At a robot's elbow the forearm housing hangs between a cheek cast on the lower arm and a second one, wanted here, that can be taken off to fit the housing. Take the elbow axis as datum, with x forward, z up along the arm and y outward from the arm's seat face. The seat has M8 threads at (±48, −282) and (±42, −213), 6 mm dowels at (±48, −247) and a 54 mm cable opening at (0, −239), from which a 16 mm harness must reach the elbow's centre. A hardened ring, 70 mm bore, sits from y = −6 to 19; the housing's end, 70 mm in radius, turns at y = 17; a cover closes the outside at y = 62, rounded at 69.5 mm about the axis and 61.5 mm about a point 222.5 mm below. The cover takes eight M4 screws, at (0, 63), (±63, 0), (±59, −97), (±56, −196) and (0, −277). Inside, the cheek carries the harness's clamp on an M5 thread at (17, −165), its face at y = 35, and an earth lug on an M4 thread at (−36, −95), its face at y = 37. Yearly need is 2,000, and the ring sees up to 6 kN in a collision.

The housing turns 17 mm outside the seat face, so the cheek must stand off and step back to a foot. I cast both as one piece in A356-T6: a 124 × 101 mm foot, a solid neck that narrows outward, and a tray with a 7 mm floor. Separate spacers under a flat cheek would add another joint between bearing and arm.

The journal is milled to 70.05 mm for a press fit in the ring. Its cast bore narrows to 56 mm, room for the harness to turn, and leaves a 6.6 mm wall at the root. With 6 kN at the ring's far end, 25 mm out, that is 6,000 × 25 / 19,000 mm³ = 8 MPa.

The lower screws bear on the foot itself. The upper two pass through the tray's floor and are longer. Foot and journal are milled from one side, so the bearing lines up with the seat. The cable window widens outward, so that the harness bends gently into the tray.

The foot's joint is the weak spot. Across the arm, 6 kN at the ring twists it by 6,000 × 0.2475 = 1,485 N m. Four M8 screws at 17 kN each, on average 57 mm from their middle, grip 4 × 17,000 × 0.15 × 0.057 = 580 N m by friction. The rest would put 9.4 kN on each 6 mm dowel, and half of the 6 kN itself acts at right angles to that: together 9.9 kN, or 254 MPa on the 6.5 mm that would stand in the foot, and A356-T6 yields at 165 MPa. So the foot is drawn for hardened dowels of 10 × 28 mm, 14 mm deep in arm and foot, of which 12 mm bear behind the 2 mm chamfer. I ask the arm's designer for them in place of the 6 mm ones, at the same points, pressed into holes reamed to H7. They slide in holes of F7 in the foot, the one at x = −48 milled 0.1 mm longer along x, so that the cheek still goes on and comes off. These holes are cut in one clamping with the journal, since they also place the ring. A 6 mm dowel would stand 4 mm loose in them, so no cheek is made before the arm has the 10 mm ones. Even without friction, the dowel in the round hole takes 15.5 kN from the twist and the 6 kN at right angles, together 16.6 kN, and presses with 16,600 / 120 = 138 MPa. The play of up to 0.022 mm lets the ring move by 0.022 × (1 + 247.5 / 48) = 0.14 mm at most; after such a collision the screws are loosened and the cheek is set anew.

The model, in build123d:

```python
"""Arm support, in the lower arm's frame: the origin is on the shoulder's axis, the elbow's axis is at z = 575 and the arm's seat face at y = 43."""

import math
from collections import namedtuple
from functools import cache
from build123d import *

ARM_LENGTH = 575
ELBOW = (0, ARM_LENGTH)
STOCK = 3
DRAFT = 0.02
LEAD_IN = 0.5
PITCH = {3: 0.5, 4: 0.7, 5: 0.8, 6: 1, 8: 1.25, 10: 1.5, 12: 1.75, 27: 2}
CLEAR = {3: 3.4, 4: 4.5, 5: 5.5, 6: 6.6, 8: 9, 10: 11, 12: 13.5}
CAP_HEAD = {3: (5.5, 2.5), 4: (7, 3), 5: (8.5, 4), 6: (10, 5), 8: (13, 6), 10: (16, 8), 12: (18, 10)}  # ISO 4762: head, key
WASHER = {4: (4.3, 9, 0.8), 5: (5.3, 10, 1), 8: (8.4, 16, 1.6), 10: (10.5, 20, 2)}  # ISO 7089, 300 HV
SYNC_W = 4  # a pair of notches lines up at the zero of each axis
Belt = namedtuple("Belt", "pitch length width driver driven")
BELT_3 = Belt(5, 565, 15, 24, 24)
BEARING_2 = (120, 150, 16)
BEARING_3 = (80, 100, 10)
TRACK = {BEARING_2: (110, 30), BEARING_3: (70, 25)}  # bore and length of the hardened rings that seal and bearing run on
TRACK_PRESS = 0.05
DOWEL_PLAY, DOWEL_SLOT = 0.02, 0.1  # the middle of F7, and what one hole is longer along x
DOWEL = (10, 28)  # hardened, m6; half of it stands in the arm
ARM_WALL = 7
FORK_R = 70
FORK_FOOT_R = 62
ARM_RIGHT, ARM_LEFT = (-95, -140), (62, 105)  # inner face and cover seam of each cheek
SUPPORT_Y, SUPPORT_FOOT = 43, (279, 380)
ARM_WINDOW = (0, 336, 27)
HOUSING_LEFT = 60


def level(axis, at):
    return {"X": Plane.YZ.offset(at), "Y": Plane.XZ.offset(-at), "Z": Plane.XY.offset(at)}[axis[-1]]


def spot(axis, at, point=(0, 0)):
    return level(axis, at).from_local_coords(tuple(point[:2]))


def sign(way):
    return -1 if way[0] == "-" else 1


def heading(way):
    return Vector(*(sign(way) * (way[-1] == axis) for axis in "XYZ"))


def seat(way, at, point=(0, 0), x=None):
    """The place of a part whose own z points along way."""
    return Plane(spot(way, at, point), x_dir=x or ((0, 1, 0) if way[-1] == "X" else (1, 0, 0)), z_dir=heading(way)).location


def leaning(centre, radius, angle):
    """The point at an angle from upright, positive forward."""
    return centre[0] + radius * math.sin(math.radians(angle)), centre[1] + radius * math.cos(math.radians(angle))


def pairs(*points):
    return [(u, side * v) for u, v in points for side in ((1, -1) if v else (1,))]


def laid(points, origin, angle):
    """Points or circles moved to an origin, with their u along a leaning angle."""
    du, dv = leaning((0, 0), 1, angle)
    return [(origin[0] + u * du - v * dv, origin[1] + u * dv + v * du, *r) for u, v, *r in points]


def oblong(u0, u1, v0, v1, r):
    return [(u1 - r, v0 + r, r), (u1 - r, v1 - r, r), (u0 + r, v1 - r, r), (u0 + r, v0 + r, r)]


def disc(d, centre=(0, 0)):
    return [(*centre[:2], d / 2)]


def arcs(circles, inset=0):
    """Start, middle and end of the band's arc on each circle."""
    leave = [math.atan2(b[1] - a[1], b[0] - a[0]) - math.acos((a[2] - b[2]) / math.dist(a[:2], b[:2])) for a, b in zip(circles, circles[1:] + circles[:1])]
    spans = [(leave[k - 1], (leave[k] - leave[k - 1]) % math.tau) for k in range(len(circles))]
    return [[(u + (r - inset) * math.cos(t + f * span), v + (r - inset) * math.sin(t + f * span)) for f in (0, 0.5, 1)] for (u, v, r), (t, span) in zip(circles, spans)]


def outline(circles, inset=0):
    with BuildSketch() as sketch:
        if len(circles) == 1:
            with Locations(circles[0][:2]):
                Circle(circles[0][2] - inset)
        else:
            bends = arcs(circles, inset)
            with BuildLine():
                for bend, following in zip(bends, bends[1:] + bends[:1]):
                    ThreePointArc(*bend)
                    Line(bend[2], following[0])
            make_face()
    return sketch.sketch


def polygon(corners):
    with BuildSketch() as sketch:
        with BuildLine():
            Polyline(*[c[:2] for c in corners], close=True)
        make_face()
        for corner in corners:
            if len(corner) > 2:
                fillet(sketch.vertices().sort_by_distance((*corner[:2], 0))[0], corner[2])
    return sketch.sketch


def pad(axis, shape, start, end, inset=0, mode=Mode.ADD):
    sketch = shape if isinstance(shape, Sketch) else outline(shape, inset)
    extrude(level(axis, start) * sketch, end - start, dir=heading(axis[-1]), mode=mode)


def drafted(axis, circles, levels, mode=Mode.ADD):
    """An outline carried through (height, inset) levels."""
    loft([level(axis, at) * outline(circles, inset) for at, inset in levels], ruled=True, mode=mode)


def parted(start, parting, end, inset=0, draft=DRAFT):
    """Levels with draft both ways from a parting."""
    return [(at, inset + draft * abs(at - parting)) for at in dict.fromkeys((start, parting, end))]


def turned(axis, profile, centre=(0, 0), mode=Mode.ADD):
    place = Plane(seat(axis[-1], 0, centre))
    section = Plane(place.origin, x_dir=place.x_dir, z_dir=-place.y_dir)
    revolve(section * polygon(profile), Axis(place.origin, place.z_dir), mode=mode)


def solid_of(profile, cone=0):
    """Closes a profile on its axis; cone pushes both ends apart there, as draft."""
    return [(0, profile[0][1] - cone), *profile, (0, profile[-1][1] + cone)]


def rim(part, axis, at):
    return part.edges().filter_by_position({"X": Axis.X, "Y": Axis.Y, "Z": Axis.Z}[axis], at - 0.01, at + 0.01)


class Pocket(namedtuple("Pocket", "way top floor circles name")):
    def solids(self):
        with BuildPart() as cut:
            pad(self.way, self.circles, self.floor, self.top)
        return [cut.part]


class Skim(Pocket):
    """A face with nothing beside it that stands higher."""

    def solids(self):
        with BuildPart() as cut:
            pad(self.way, self.circles, self.floor, self.top, inset=-4)
        return [cut.part]


class Journal(namedtuple("Journal", "way top floor d centre outer name")):
    def solids(self):
        r, lead = self.d / 2, sign(self.way) * LEAD_IN
        with BuildPart() as cut:
            turned(self.way, [(r, self.floor), (self.outer / 2, self.floor), (self.outer / 2, self.top), (r - LEAD_IN, self.top), (r, self.top - lead)], self.centre)
        return [cut.part]


class Holes(namedtuple("Holes", "way top floor d points kind name")):
    """kind: drill, tap, ream, or flat for a counterbore."""

    @property
    def drill(self):
        return {"tap": round(self.d - PITCH.get(self.d, 0) + 0.01, 1), "ream": round(self.d - 0.2, 1)}.get(self.kind, self.d)

    @property
    def drilled(self):
        return abs(self.top - self.floor) + {"tap": 2 * PITCH.get(self.d, 0), "ream": 1}.get(self.kind, 0)

    def solids(self):
        depth, r = abs(self.top - self.floor), self.drill / 2
        pilot = [(r, -self.drilled), (r, -depth)] if self.drill != self.d else []
        with BuildPart() as cut:
            turned("Z", [(0, -self.drilled - 0.6 * r * (self.kind != "flat")), *pilot, (self.d / 2, -depth), (self.d / 2, 0), (0, 0)])
        return [seat(self.way, self.top, point) * cut.part for point in self.points]


class Fix(namedtuple("Fix", "way seat face m length points")):
    """A set of cap screws: the heads bear at seat, and the thread begins at face."""

    def clear(self, name, floor=None):
        return Holes(self.way, self.seat, (self.face if floor is None else floor) - sign(self.way) * 0.5, CLEAR[self.m], self.points, "drill", name)

    def clear_from_behind(self, name):
        return Holes("+-"[self.way[0] == "+"] + self.way[1], self.face, self.seat + sign(self.way) * 0.5, CLEAR[self.m], self.points, "drill", name)

    def sunk(self, name, top):
        return Holes(self.way, top, self.seat, CAP_HEAD[self.m][0] + 1, self.points, "flat", name)

    def tapped(self, name, floor=None):
        tip = self.seat - sign(self.way) * (self.length + 2 * PITCH[self.m])
        return Holes(self.way, self.face, tip if floor is None else floor - sign(self.way) * 2.5 * PITCH[self.m], self.m, self.points, "tap", name)

    def places(self):
        return [seat(self.way, self.seat, point) for point in self.points]

    def on_washers(self):
        return self._replace(seat=self.seat + sign(self.way) * WASHER[self.m][2])


def sync_notch(way, top, floor, centre, radius, angle, length=5):
    return Pocket(way, top, floor, laid([(radius + SYNC_W / 2 + out, 0, SYNC_W / 2) for out in (0, length)], centre, angle), "zero notch")


def machine(cuts):
    add([solid for cut in cuts for solid in cut.solids()], mode=Mode.SUBTRACT)


def pitch_r(belt, teeth):
    return belt.pitch * teeth / math.tau


def centres(belt):
    """The distance between the pulleys that the belt's length gives."""
    straight = belt.length - belt.pitch * (belt.driver + belt.driven) / 2
    return (straight + math.sqrt(straight ** 2 - 8 * pitch_r(belt, belt.driven - belt.driver) ** 2)) / 4


Cover = namedtuple("Cover", "circles height skirt bevel wall notch fix pads")
MOTOR_3_AT = (0, ARM_LENGTH - centres(BELT_3))
ARM_COVER = Cover([(0, 0, FORK_R - 0.5), (centres(BELT_3), 0, FORK_FOOT_R - 0.5)], 20, 8, 13, 4, 13,
                  Fix("+Z", 5, 0, 4, 12, pairs((-63, 0), (0, 63), (97, 59), (196, 56), (277, 0))), pairs((242, 20)))
FORK = [(*ELBOW, FORK_R), (*MOTOR_3_AT, FORK_FOOT_R)]
ARM_COVER_PLACES = [seat("+Y", ARM_LEFT[1], ELBOW, (0, 0, -1)), seat("-Y", ARM_RIGHT[1], ELBOW, (0, 0, -1))]


def cover_fixes(cover, places):
    """The left and the right cover's screws, in the frame of their link."""
    return [Fix(way, place.position.Y + sign(way) * cover.fix.seat, place.position.Y, cover.fix.m, cover.fix.length,
                [tuple((place * Pos(*point)).position)[::2] for point in cover.fix.points]) for way, place in zip(("+Y", "-Y"), places)]


ARM_COVER_FIX = cover_fixes(ARM_COVER, ARM_COVER_PLACES)


def gate_flat(top, floor, u, edge):
    """Where the gate is milled off"""
    return Pocket("-Y", top, floor, oblong(u - 28, u + 28, edge - 16, edge, 7), "gate")


def tray(circles, floor, mouth, wall, fix):
    """The hollow of a cheek, with a boss at each cover screw."""
    lean = 2 * DRAFT * abs(mouth - floor)
    with BuildPart() as hollow:
        drafted("Y", circles, [(floor, wall + lean), (mouth, wall)])
        fillet(rim(hollow, "Y", floor), 3)
        for point in fix.points:
            drafted("Y", disc(3 * fix.m + 1, point), [(floor - sign(fix.way), -lean), (mouth + sign(fix.way), 0)], Mode.SUBTRACT)
    return hollow.part


LUG_T = 0.8
BUNDLES = {2: 20, 3: 16, 4: 13, 5: 11}  # the harness's diameter, by the first motor that it still serves
CLAMP_TAB = 1.6
CLAMP_REACH = 9
ARM_FLOOR = ARM_LEFT[0] + 8
ARM_FOOT_FIX = Fix("+Y", SUPPORT_Y + 9, SUPPORT_Y, 8, 25, [(48, 293), (-48, 293)])
ARM_SUPPORT_FIX = Fix("+Y", ARM_FLOOR - 2, SUPPORT_Y, 8, 40, [(42, 362), (-42, 362)])
ARM_DOWELS = [(48, 328), (-48, 328)]
ARM_CLAMP_FIX = Fix("+Y", ARM_FLOOR + 8 + CLAMP_TAB, ARM_FLOOR + 8, 5, 10, [(BUNDLES[3] / 2 + CLAMP_REACH, 410)])
ARM_EARTH_FIX = Fix("+Y", ARM_FLOOR + 10 + LUG_T, ARM_FLOOR + 10, 4, 8, [(-36, 480)])
JOURNAL_3_Y = ARM_LEFT[0] - TRACK[BEARING_3][1]
SUPPORT_PARTING = SUPPORT_Y + 7


@cache
def arm_support_casting():
    inner, seam = ARM_LEFT
    foot = oblong(-62, 62, *SUPPORT_FOOT, 8)
    with BuildPart() as casting:
        drafted("Y", FORK, parted(inner + 1, inner + 1, seam + STOCK, -0.4))
        drafted("Y", foot, parted(SUPPORT_Y - 2, SUPPORT_PARTING, SUPPORT_PARTING))
        loft([level("Y", SUPPORT_PARTING) * outline(foot), level("Y", inner + 10) * outline([(18, 340, 42), (52, 385, 8), (-52, 385, 8), (-18, 340, 42)])], ruled=True)
        for point in ARM_FOOT_FIX.points:
            drafted("Y", disc(22, point), [(SUPPORT_PARTING, 0), (inner + 1, 1)])
        turned("Y", solid_of([(37.5, JOURNAL_3_Y - 2), (38, SUPPORT_PARTING), (38, HOUSING_LEFT), (FORK_R - 0.5, HOUSING_LEFT), (FORK_R - 0.5, inner + 1)]), ELBOW)
        add(tray(FORK, ARM_FLOOR, seam + 6, ARM_WALL - 1, ARM_COVER_FIX[0]), mode=Mode.SUBTRACT)
        for fix in (ARM_CLAMP_FIX, ARM_EARTH_FIX):
            drafted("Y", disc(14, *fix.points), [(ARM_FLOOR - 1, 0), (fix.face + 2, 0.5)])
        drafted("Y", [ARM_WINDOW], [(SUPPORT_Y - 4, -0.5), (SUPPORT_PARTING, 0), (ARM_FLOOR + 4, -5)], Mode.SUBTRACT)
        turned("Y", solid_of([(31, JOURNAL_3_Y - 4), (28.4, JOURNAL_3_Y + 4), (28, SUPPORT_PARTING), (28.6, ARM_FLOOR - 4, 6), (34, ARM_FLOOR + 1)]), ELBOW, Mode.SUBTRACT)
    return casting.part


ARM_SUPPORT_CUTS = [
    Skim("+Y", ARM_LEFT[1] + 4, ARM_LEFT[1], FORK, "cover seam"), ARM_COVER_FIX[0].tapped("cover threads"),
    ARM_FOOT_FIX.sunk("screw seats", ARM_LEFT[0] + 12), ARM_SUPPORT_FIX.sunk("screw seats", ARM_FLOOR + 3),
    Holes("+Y", ARM_CLAMP_FIX.face + 3, ARM_CLAMP_FIX.face, 14, ARM_CLAMP_FIX.points, "flat", "clamp seat"), ARM_CLAMP_FIX.tapped("clamp thread"),
    Holes("+Y", ARM_EARTH_FIX.face + 3, ARM_EARTH_FIX.face, 14, ARM_EARTH_FIX.points, "flat", "earth seat"), ARM_EARTH_FIX.tapped("earth thread"),
    Skim("-Y", JOURNAL_3_Y - 3, JOURNAL_3_Y, disc(78, ELBOW), "journal end"), Journal("-Y", JOURNAL_3_Y, ARM_LEFT[0], TRACK[BEARING_3][0] + TRACK_PRESS, ELBOW, 2 * FORK_R + 4, "journal"),
    sync_notch("-Y", ARM_LEFT[0], ARM_LEFT[0] + 5, ELBOW, FORK_R - 2, 0),
    Skim("-Y", SUPPORT_Y - 3, SUPPORT_Y, oblong(-63, 63, *SUPPORT_FOOT, 8), "foot"), ARM_FOOT_FIX.clear_from_behind("screw holes"), ARM_SUPPORT_FIX.clear_from_behind("screw holes"),
    gate_flat(SUPPORT_Y - 2, SUPPORT_PARTING + 3, 0, SUPPORT_FOOT[0] + 0.5), Holes("-Y", SUPPORT_Y, SUPPORT_Y + DOWEL[1] / 2 + 1, DOWEL[0] + DOWEL_PLAY, ARM_DOWELS[:1], "ream", "dowel hole"),
    Pocket("-Y", SUPPORT_Y, SUPPORT_Y + DOWEL[1] / 2 + 1, [(x + side * DOWEL_SLOT / 2, z, (DOWEL[0] + DOWEL_PLAY) / 2) for x, z in ARM_DOWELS[1:] for side in (-1, 1)], "longer dowel hole")]

with BuildPart() as support:
    add(arm_support_casting())
    machine(ARM_SUPPORT_CUTS)

result = support.part
```
